Foot of an expulsion fuse tube, and one half of the joint that folds when the fuse blows. Datum: the tube's axis and lower end.
- Tube: 30 mm outside, with a liner of 20 mm outside and 15 mm bore that must not slip out. Gas, and the link's 9.5 mm connector, leave downward.
- Joint: a 6 mm pin, 25 mm inboard and 16 mm up, pressed into a knuckle 12 mm thick.
- Unfolded, it rests on an upright face 32 mm inboard. Two latch hooks, 22 mm apart outside, then rise from below to 9.5 mm under the datum; their inboard faces are 26.7 mm inboard, and the notches behind them bottom out 13.5 mm under the datum.
- It passes between contact fingers 39 mm apart.
- Loads: 1.8 kN recoil through the pin; the holder's fall is stopped on this foot.
- Outdoors; 2,400 a year.

A collar, two ears and a latch tooth point three ways, so the piece is sand-cast in aluminium bronze, then machined at its fits and its vent.

The collar is 35 mm across, which leaves 2 mm to each contact finger. Its 30.2 mm socket takes the tube with room for adhesive. A 3 mm lip below carries the tube's end and meets the stop when the holder falls. Its 17 mm vent is wider than the bore but smaller than the liner, which stays in. A 3 mm cross hole, centred on the tube's surface, lets a pin key tube and collar together.

The ears are 5.4 mm thick with a 13.2 mm gap for the knuckle, and are reamed to 6.1 mm so that the pin turns in them. Recoil puts 1,800 / (2 x 5.4 x 6), about 28 MPa, on the bores.

A heel reaches inboard to the rest face. From it hangs a tooth 5 mm thick, 10 mm below the foot, for the hooks to hold.

CAD program (FreeCAD, mm):

```python
"""Bottom ferrule. The origin is on the tube's axis at the underside of the lip, 3 mm below the tube's end; inboard is -x."""

import math

import FreeCAD as App
import Part
from FreeCAD import Vector

DRAFT = 2
TUBE_X, TUBE_D = 303, 30
FERRULE_D = 35
SOCKET_D = TUBE_D + 0.2
FOOT_Z, FOOT_H = -441, 42
LIP_T, VENT_D, VENT_EDGE = 3, 17, 1  # the bottom ferrule's lip seats the tube, keeps the liner in and takes the opening blow
PIN_D, PIN_L, PIN_X = 3, 24, TUBE_D / 2
FOOT_PIN_Z = 7
PIVOT_X = 260
PIVOT_Z = -456
BODY_FRONT = 11
EAR_X = 25
EAR_R = 7.5
EAR_Y = 12
EAR_GAP = 13.2
EAR_BORE = 6.1
TOGGLE = Vector(TUBE_X - PIVOT_X - EAR_X, 34, 0)
EAR_Z, EAR_ROOT = PIVOT_Z + TOGGLE.y - FOOT_Z, FERRULE_D / 2 + 0.2
HEEL_T = 5
TOOTH_T = 5
TOOTH_Z = 5
LATCH_STOCK = 2  # casting stock, milled off the heel and its tooth
HEEL_X, TOOTH_L = PIVOT_X + BODY_FRONT - TUBE_X, FOOT_Z - PIVOT_Z - TOOTH_Z
Y_AXIS = Vector(0, 1, 0)


def pin_boss(x, z, d):
    length = PIN_L / 2
    end_r = d / 2 - length * math.tan(math.radians(DRAFT))
    base = Vector(x, 0, z)
    front = Part.makeCone(d / 2, end_r, length, base, -Y_AXIS)
    back = Part.makeCone(d / 2, end_r, length, base, Y_AXIS)
    return front.fuse(back)


def ear_section(y, inset):
    r = EAR_R - inset
    top_left, top_right = Vector(-EAR_X, y, EAR_Z + r), Vector(0, y, EAR_Z + r)
    low_left, low_right = Vector(-EAR_X, y, EAR_Z - r), Vector(0, y, EAR_Z - r)
    return Part.Wire([
        Part.Arc(top_left, Vector(-EAR_X - r, y, EAR_Z), low_left).toShape(),
        Part.LineSegment(low_left, low_right).toShape(),
        Part.Arc(low_right, Vector(r, y, EAR_Z), top_right).toShape(),
        Part.LineSegment(top_right, top_left).toShape(),
    ])


def heel_section(y, inset):
    front = HEEL_X - LATCH_STOCK + inset
    tooth_back = HEEL_X + TOOTH_T + LATCH_STOCK - inset
    heel_back = -VENT_D / 2 - LATCH_STOCK - inset
    top = HEEL_T - inset
    heel_low = -LATCH_STOCK + inset
    tooth_low = -TOOTH_L - LATCH_STOCK + inset
    points = [(front, top), (front, tooth_low), (tooth_back, tooth_low),
              (tooth_back, heel_low), (heel_back, heel_low), (heel_back, top), (front, top)]
    return Part.makePolygon([Vector(x, y, z) for x, z in points])


def drafted(section):
    """Loft a section from the parting plane to both sides."""
    inset = EAR_Y * math.tan(math.radians(DRAFT))
    return Part.makeLoft([section(-EAR_Y, inset), section(0, 0), section(EAR_Y, inset)], True, True)


machined = True

ears = drafted(ear_section)
heel = drafted(heel_section)  # the heel bears on the rest face; its tooth is latched
body = Part.makeCylinder(FERRULE_D / 2, FOOT_H)
ferrule = body.multiFuse([ears, heel, pin_boss(PIN_X, FOOT_PIN_Z, 7.5)]).removeSplitter()

if machined:
    points = [(0, HEEL_T), (-5, HEEL_T), (-5, -20), (-HEEL_X, -20), (-HEEL_X, 0), (TOOTH_T, 0),
              (TOOTH_T, -TOOTH_L), (0, -TOOTH_L), (0, HEEL_T)]
    profile = Part.makePolygon([Vector(HEEL_X + x, -EAR_Y, z) for x, z in points])
    ferrule = ferrule.cut(Part.Face(profile).extrude(Vector(0, 2 * EAR_Y, 0)))

    ferrule = ferrule.cut(Part.makeCylinder(SOCKET_D / 2, FOOT_H, Vector(0, 0, LIP_T)))

    ferrule = ferrule.cut(Part.makeCylinder(VENT_D / 2, FOOT_H))
    ferrule = ferrule.cut(Part.makeCone(VENT_D / 2 + VENT_EDGE, VENT_D / 2, VENT_EDGE))

    gap_h = 2 * EAR_R + 1
    ferrule = ferrule.cut(Part.makeBox(EAR_X, EAR_GAP, gap_h,
                                       Vector(-EAR_ROOT - EAR_X, -EAR_GAP / 2, EAR_Z - gap_h / 2)))

    ferrule = ferrule.cut(Part.makeCylinder(PIN_D / 2, FERRULE_D,
                                            Vector(PIN_X, -FERRULE_D / 2, FOOT_PIN_Z), Y_AXIS))
    ferrule = ferrule.cut(Part.makeCylinder(EAR_BORE / 2, FERRULE_D,
                                            Vector(-EAR_X, -FERRULE_D / 2, EAR_Z), Y_AXIS))

result = ferrule.removeSplitter()
Part.show(result)
```
